A truck's 58 kg battery is drawn out sideways by hand for exchange. Two strips in its steel tray carry it and let it slide; the truck builder needs 400 a year.
- The battery is 420 mm long in the direction of sliding and 225 mm wide, with a flat painted steel base.
- The tray is 420 mm long and 228 mm wide inside. The strips' centrelines lie 85 mm to each side of its middle.
- Along each centreline the tray has holes for M6 screws at -170, 0 and +170 mm from mid-length. The same screws hold the tray down.
- Nothing may stand above the sliding surface.
- One person must be able to pull the battery with less than 200 N, without grease.
- Dry, 5 to 40 °C.

Painted steel on a steel tray would scrape and need grease. Acetal slides dry: at a friction of 0.25 the battery needs 58 x 9.81 x 0.25 = 142 N. Pressure is no concern, because two strips of 420 x 30 mm carry it at about 0.02 MPa.

The thickness comes from the screws. A countersunk M6 takes 3.4 mm of depth, and 6 mm sheet leaves 2.6 mm under the cone to clamp the tray. The heads then end no higher than the surface. The strip is as long as the tray, so it carries the battery over the tray's full length, and its corners are rounded by 4 mm. It is a flat part, so I have it laser-cut from sheet and countersunk, with no tool to pay for.

The model, in CadQuery:

```python
"""Battery runner."""

import cadquery as cq

RUNNER_T = 6
CLEAR = {3: 3.4, 4: 4.5, 5: 5.5, 6: 6.6, 8: 9, 10: 11, 12: 13.5, 16: 17.5, 20: 22}
SUNK_HEAD = 2.24  # ISO 10642, in diameters
BATTERY = (420, 225, 440)
RUNNER_W = 30
RUNNER_SCREWS = (-170, 0, 170)


runner = (
    cq.Workplane("XY")
    .box(BATTERY[0], RUNNER_W, RUNNER_T, centered=(True, True, False))
    .edges("|Z")
    .fillet(4)
    .faces(">Z")
    .workplane(origin=(0, 0, RUNNER_T))
    .pushPoints([(x, 0) for x in RUNNER_SCREWS])
    .cskHole(CLEAR[6], SUNK_HEAD * 6, 90)
)

result = runner
```
